A spindle rotor of about 2 kg must be balanced to G2.5 at 25,000 rpm by taking metal away at both ends. The same two rings centre the copper end rings of its cage.

From the rotor core's end face:
- The end ring is copper, 8 mm thick, bore 35 mm, and touches the core.
- The shaft's seat is 25.03 mm. Its shoulder stands 14 mm from the core, and the core is located from it through this part. Beyond the shoulder, 23 mm from the core, the shaft has a collar 41 mm in diameter.
- Ring and cage are put together cold, then heated to 220 °C and slid on the shaft as one.
- The rotor passes a 48.6 mm bore.
- The fit must hold when the rotor runs hot.

Needed: 600 a year, two a rotor.

I turn the ring from brass C360. It is non-magnetic, drills cleanly for balancing and expands much like the copper that it centres.

The bore is 24.98 mm, a 0.05 mm shrink on the shaft. Brass grows more than steel, so 100 K of heat takes away 25 × 8.5e-6 × 100 = 0.021 mm, and the ring stays tight. The hub is 34.97 mm, so it enters the cold end ring with 0.03 mm of play; once shrunk on the shaft it swells by about 0.04 mm and closes that play. Bore and hub are turned in one chucking, as any offset would become unbalance.

The hub is 9 mm long with a tapered lead, then comes a rim 45 mm in diameter and 5 mm thick, 14 mm in all. G2.5 lets 2 kg × 0.95 µm = 1.9 g·mm remain. The holes go radially into the rim, as the shaft's collar blocks a drill along the axis. One 3 mm wide and 3 mm deep has its middle at 21 mm radius and removes 3.8 g·mm. A rotor whose mass lies 10 µm off centre has 20 g·mm to lose, 10 at each end, so three such holes side by side in each rim are enough.

CAD program (CadQuery, mm):

```python
"""Balance ring."""

import cadquery as cq

ROTOR_BORE = 25
RING_ID = 35
BALANCE_D, BALANCE_T, BALANCE_L = 45, 5, 14  # rings that centre the cage; their rims are drilled to balance the rotor
ROTOR_SHRINK = 0.03
BALANCE_SHRINK = 0.05
SLIP = 0.03
ROTOR_SEAT = ROTOR_BORE + ROTOR_SHRINK


def section(*points):
    """Half section of a round piece through (diameter, height) points."""
    return cq.Workplane("XZ").polyline([(d / 2, z) for d, z in points]).close()


BALANCE_BORE, BALANCE_HUB = ROTOR_SEAT - BALANCE_SHRINK, RING_ID - SLIP
BALANCE_OUTSIDE = [(RING_ID - 1, 0), (BALANCE_HUB, 1), (BALANCE_HUB, BALANCE_L - BALANCE_T), (BALANCE_D, BALANCE_L - BALANCE_T), (BALANCE_D, BALANCE_L)]

ring = section(*BALANCE_OUTSIDE, (BALANCE_BORE, BALANCE_L), (BALANCE_BORE, 0)).revolve(360, (0, 0, 0), (0, 1, 0))

result = ring
```
